- Insulating wall beside an NH3 fuse. Two stand between the three phases, the third between the last fuse and the neutral's cable. 690 V, 8 kV impulse.
- Datum: mounting plate's face and the fuse's centre; y runs along the fuse, up the wall.
- Fuse bases are 60 mm wide at 80 mm pitch. The barrier stands in the middle of the gap.
- Live clips lie at y 40 to 69 on both sides of the centre and reach 89 mm up. Bars 30 mm wide run on from them to y ±120. From the lower bars, links of the same width run down to the switch's terminals, which have 65 mm pitch.
- A steel bracket backs one face up to 19 mm. Two of its lugs, 6 x 1.5 mm at y ±25, pass through 20 mm up and are folded down on the other face, with a grip of 2 mm.
- The enclosure's cover is 177 mm above the plate.
- Knocked by hands during fuse changes.
- Three per enclosure, 6,000 a year.

The barrier is a flat sheet with two windows, so it is routed from GPO-3 and needs no mould. This glass-polyester laminate resists tracking and stays stiff in thin sheet.

- **Thickness, 2 mm:** it fits the lugs' grip and takes little of the room between the fuses.
- **Height, 135 mm:** it stands on the plate and rises 46 mm above the live clips, so it screens them over their full height. The cover is still 42 mm away.
- **Length, 204 mm:** it reaches from y -105 to 99, at least 30 mm past the clips at either end. Beyond it the bars have 80 - 30 = 50 mm of air between them. The links below close in to 65 - 30 = 35 mm at the switch, or about 34 mm with their slant, which is still four times the 8 mm that an impulse of 8 kV needs.
- **Windows, 8 x 9 mm:** each gives its lug 1 mm a side. Their lower edges lie 20 mm up, so the folded lugs hook over the sheet below and hold it down.
- **Corners:** R4 outside, for the hands that reach past; R1.5 in the windows, which a small cutter can follow.

The part in build123d (millimetres):

```python
"""Barrier. X runs along the fuse, Y away from the plate."""

from build123d import *

SIDES = (-1, 1)
BARRIER_L, BARRIER_H, BARRIER_T, BARRIER_R, BARRIER_Y = 204, 135, 2, 4, -3
WINDOW_W, WINDOW_H, WINDOW_R, WINDOW_Y, WINDOW_Z = 8, 9, 1.5, 25, 20


def rect(w, h, r=0, at=((0, 0),), turn=0):
    with BuildSketch() as sketch:
        with Locations(*at):
            RectangleRounded(w, h, r, turn) if r else Rectangle(w, h, turn)
    return sketch.sketch


with BuildPart() as barrier:
    with BuildSketch():
        add(rect(BARRIER_L, BARRIER_H, BARRIER_R, [(BARRIER_Y, BARRIER_H / 2)]))
        add(rect(WINDOW_W, WINDOW_H, WINDOW_R, [(s * WINDOW_Y, WINDOW_Z + WINDOW_H / 2) for s in SIDES]), mode=Mode.SUBTRACT)
    extrude(amount=BARRIER_T)

result = barrier.part
```
